A drone's propeller sits on top of its motor and needs a plate above it, to spread the pressure of the screws over the carbon hub.

- Propeller hub: 19 mm across and 3 mm thick, with two 3.2 mm holes 12 mm apart, evenly about the axis.
- Motor: M3 threads under those holes, 5.5 mm deep from the hub's underside. The screws are M3 × 10 with 5.7 mm heads, and must not come out below the threads.
- The motor's shaft ends 0.4 mm below the hub's top face.
- The blades rise above the hub farther out: stay within 30 mm diameter.
- Turns at up to 6,500 rpm, with 16 N of lift and 0.35 N m of torque. It must not upset the propeller's balance.
- Taken off in the field; outdoors.
- Quantity: 2,000 a year.

Balance comes first at 6,500 rpm, so this is a plain round disc, turned from 6061-T6 bar, with two holes drilled evenly about its axis.

The 19 mm diameter covers the whole hub. The screw heads reach 8.85 mm from the axis, and the 0.5 mm chamfer on the top edge leaves a flat out to 9 mm, so they bear fully.

Thickness follows from the screws. With 2 mm here and 3 mm of hub, a 10 mm screw enters the motor by 5 mm and stops 0.5 mm short of the thread's end.

The shaft ends below the hub's top, so no centre hole is needed and the disc stays whole. The torque puts 0.35/0.012 = 29 N on each screw if friction gives nothing. The plate is anodised after drilling.

The part in FreeCAD (millimetres):

```python
"""Hub plate."""

import FreeCAD as App
import Part
from FreeCAD import Vector

CLAMP_HOLE = 3.2
SEAT_D = 19
PROP_PITCH = 12
PROP_PLATE_T = 2
SIDES = (1, -1)
PROP_SPOTS = [Vector(side * PROP_PITCH / 2, 0, 0) for side in SIDES]

plate = Part.makeCylinder(SEAT_D / 2, PROP_PLATE_T)
top_edges = [
    e for e in plate.Edges
    if e.BoundBox.ZMin > PROP_PLATE_T - 0.01
]
plate = plate.makeChamfer(0.5, top_edges)
for spot in PROP_SPOTS:
    plate = plate.cut(Part.makeCylinder(CLAMP_HOLE / 2, PROP_PLATE_T, spot))

result = plate
Part.show(result)
```
